Clamps on a roller conveyor slide along this part and are fixed on it by a set screw; their bore is 16.1 mm and they are 30 mm long. It is fastened at one end by an M8 × 25 bolt that passes through 12 mm of steel, and serves in two places: upright, with a side guide's clamp centred 150 mm from the fastened end and up to 150 N of push from a bag, and level, with a photo-eye's clamp centred at 186 mm. The six on each machine make 360 a year, all the same, for a dusty hall.

One length for both places saves a second part. The photo-eye sets it: its clamp ends at 186 + 15 = 201 mm, so the rod is 205 mm long. The side guide's clamp, ending at 165 mm, then has 40 mm left for adjustment.

Bright S235 bar of 16 mm fits the clamp's bore as it comes, so the rod is only sawn, tapped and zinc-plated.

One end has an M8 thread 24 mm deep; the bolt enters 13 mm. That end is also the weakest section: 150 × 150 / 377 mm³ = 60 MPa. The rod's foot is a ring of 8 to 16 mm diameter, 151 mm² in area. To keep its edge from lifting, the bolt needs 22,500 × 151 / 377 = 9.0 kN of preload; an M8 of class 8.8 gives about 16 kN at 25 N m.

CAD program (FreeCAD, mm):

```python
"""Stand rod."""

import FreeCAD as App
import Part
from FreeCAD import Vector

d = 16
length = 205
tapped = True

result = Part.makeCylinder(d / 2, length, Vector(0, 0, 0))
if tapped:
    result = result.cut(Part.makeCylinder(8 / 2, 24, Vector(0, 0, 0)))

Part.show(result)
```
